Design the front panel of a desktop unit, which leaves with the upper half of the case. Measure from the middle of its back plane. The case opening is 480 x 221 mm, its sides leaning in by 2 from mid-height, with 8.5 mm corners; beside it the upper case wall's inner face lies 3 mm ahead of the plane. Four M4 threads face down at x ±70 and ±210, 109.9 up and 12 behind.

In the lower case, two plates with slots of 3.9 x 21.7 stand at x ±235.7, 74 down, their faces about 10 behind; the panel slides into them from the front. Two lamps with 9.2 mm rims, 24 apart one above the other about x 165, 50 down, reach 29.6 ahead and must be seen. A badge of 132 x 26 x 0.8 goes at x -116, 6 up. Someone will drag the unit by the panel's lower edge with 100 N.

The panel is a shallow moulded tray of PC-ABS, 479 x 220 x 30, with 4 mm walls. Everything on it lies along one straight pull.

A top flange reaches back under the four threads. Its screw slots are open at the rear, so they need no slide. Two tabs enter the slots in the lower case, and shoulders below them stop a push against the plates. A tab with a blunt end, 2.7 x 19.7, would have to meet its slot within 0.6 mm sideways, unseen. So each tab has a nose 6 long that tapers to 1 x 13, which finds the slot from 1.4 mm off.

The tabs can't resist a pull, so two ears, 24 high and 2.8 thick, lie behind the case wall. They sit 18 above the middle. A drag of 100 N at the lower edge, with the flange as the far support, puts 100 × (128 + 92) / 92 = 239 N on them, or 120 N each. At the ear's tip, 5.3 mm out, that gives 120 × 5.3 / (24 × 2.8² / 6) = 20 N/mm², which the plastic bears.

An 18 x 48 window clears both lamps. The badge's recess is 0.6 deep, and the three stiffening ribs keep clear of both.

The model, in FreeCAD:

```python
"""Front panel, lying on its back: y is up in the unit, and z points ahead."""

import math

import FreeCAD as App
import Part
from FreeCAD import Vector

SEAM_Z = 178
WALL, DRAFT = 4, 2
GROOVE_H = 4
CATCH_X = 235.7
CATCH_Z = 100
TAB_T = 3
TAB_H = 20
TAB_L = 15
TAB_NOSE, TAB_TIP = 6, (1, 13)
PANEL_W, PANEL_H, PANEL_D, PANEL_R, PANEL_EDGE = 479, 220, 30, 8, 4
PANEL_Y, PANEL_Z = -204, SEAM_Z - GROOVE_H
PANEL_CREASE = 2  # the sides lean in by this from their middle
PANEL_SCREW_X, PANEL_SCREW_Y, PANEL_FLANGE = (-210, -70, 70, 210), -192, (450, 22)
EAR, EAR_AT, TAB_STOP = (7, 24, 2.8), (241, 18), (12, 9.8)  # what holds the panel against a pull and a push
BADGE, BADGE_AT, BADGE_SUNK = (132, 26, 0.8), (-116, 6), 0.6
WINDOW = (18, 48)
LAMP_X = 165
LAMP_Z = 124
CLEAR = {3: 3.4, 4: 4.5, 5: 5.5}
UP = Vector(0, 0, 1)
DOWN = Vector(0, 0, -1)


def tapered(corners, start, path, draft):
    """A solid that narrows along path; corners are (x, y, radius), counterclockwise."""
    inset = path.Length * math.tan(math.radians(draft))
    normals = []
    for (x1, y1, _), (x2, y2, _) in zip(corners, corners[1:] + corners[:1]):
        normals.append(Vector(y2 - y1, x1 - x2, 0).normalize())

    faces, rails = [], []
    for i, (x, y, r) in enumerate(corners):
        corner = start + Vector(x, y, 0)
        a, b = normals[i - 1], normals[i]
        mitre = (a + b) * (1 / (1 + a.dot(b)))
        if r:
            centre = corner - mitre * r
            top = centre + path
            halfway = (a + b).normalize()
            first, middle, last = [(centre + n * r, top + n * (r - inset)) for n in (a, halfway, b)]
            slope = Part.LineSegment(*first).toShape()
            faces.append(slope.revolve(centre, UP, math.degrees(a.getAngle(b))))
        else:
            first = last = (corner, corner + path - mitre * inset)
            middle = None
        rails.append((first, middle, last))

    outlines = ([], [])
    for (first, middle, last), (following, _, _) in zip(rails, rails[1:] + rails[:1]):
        for end, edges in enumerate(outlines):
            if middle:
                edges.append(Part.Arc(first[end], middle[end], last[end]).toShape())
            edges.append(Part.LineSegment(last[end], following[end]).toShape())
        faces.append(Part.Face(Part.makePolygon([last[0], following[0], following[1], last[1], last[0]])))
    for edges in outlines:
        faces.append(Part.Face(Part.Wire(edges)))
    return Part.makeSolid(Part.makeShell(faces))


def drafted(w, d, start, way, length, draft=1, r=0):
    """A block that narrows from start along way."""
    x, y = w / 2, d / 2
    corners = [(-x, -y, r), (x, -y, r), (x, y, r), (-x, y, r)]
    return tapered(corners, Vector(*start), way * length, draft)


def rectangle(w, d, z):
    x, y = w / 2, d / 2
    return Part.makePolygon([Vector(-x, -y, z), Vector(x, -y, z), Vector(x, y, z), Vector(-x, y, z), Vector(-x, -y, z)])


def panel_outline(grow):
    w, h = PANEL_W / 2 + grow, PANEL_H / 2 + grow
    r = PANEL_R + grow
    return [
        (w, 0, 0),
        (w - PANEL_CREASE, h, r),
        (PANEL_CREASE - w, h, r),
        (-w, 0, 0),
        (PANEL_CREASE - w, -h, r),
        (w - PANEL_CREASE, -h, r),
    ]


def panel_body(inset):
    height = PANEL_D - inset
    body = tapered(panel_outline(-inset), Vector(0, 0, 0), UP * height, DRAFT)
    rim = [e for e in body.Edges if e.BoundBox.ZMin > height - 0.01]
    return body.makeFillet(0.6 if inset else PANEL_EDGE, rim)


def panel_tab():
    """Its tapered nose finds the slot in the lower shell."""
    narrowing = 2 * TAB_L * math.tan(math.radians(0.6))
    root = rectangle(TAB_T - narrowing, TAB_H - narrowing, -TAB_L)
    tip = rectangle(*TAB_TIP, -TAB_L - TAB_NOSE)
    nose = Part.makeLoft([root, tip], True)
    return drafted(TAB_T, TAB_H, (0, 0, 0), DOWN, TAB_L, 0.6).fuse(nose)


flange_y = (PANEL_H - WALL) / 2
panel = (
    panel_body(0)
    .cut(panel_body(WALL))
    .cut(drafted(*WINDOW, (LAMP_X, LAMP_Z - PANEL_Z, PANEL_D), DOWN, WALL, 2, 2))
    .cut(drafted(BADGE[0] + 0.6, BADGE[1] + 0.6, (*BADGE_AT, PANEL_D), DOWN, BADGE_SUNK, 2, 1.3))
)
for x in (-200, -30, 110):  # ribs
    panel = panel.fuse(drafted(2.4, PANEL_H - WALL - 2, (x, 0, PANEL_D - WALL), DOWN, 10))
panel = panel.fuse(drafted(PANEL_FLANGE[0], WALL, (0, flange_y, 0), DOWN, PANEL_FLANGE[1], 0.5))  # flange with four open slots
for x in PANEL_SCREW_X:
    panel = panel.cut(drafted(CLEAR[4] + 0.2, 3 * WALL, (x, flange_y, -PANEL_FLANGE[1]), UP, PANEL_FLANGE[1] + PANEL_Y - PANEL_SCREW_Y + 2.5, 0.6))
for side in (-1, 1):
    panel = (
        panel.fuse(panel_tab().translated(Vector(side * CATCH_X, CATCH_Z - PANEL_Z, 0)))
        .fuse(drafted(TAB_T, TAB_H + TAB_STOP[0], (side * CATCH_X, CATCH_Z - PANEL_Z - TAB_STOP[0] / 2, 0), DOWN, TAB_STOP[1], 0.6))
        .fuse(drafted(*EAR[:2], (side * EAR_AT[0], EAR_AT[1], 0), UP, EAR[2]))  # lies behind the upper shell's front wall
    )

result = panel.removeSplitter()
Part.show(result)
```
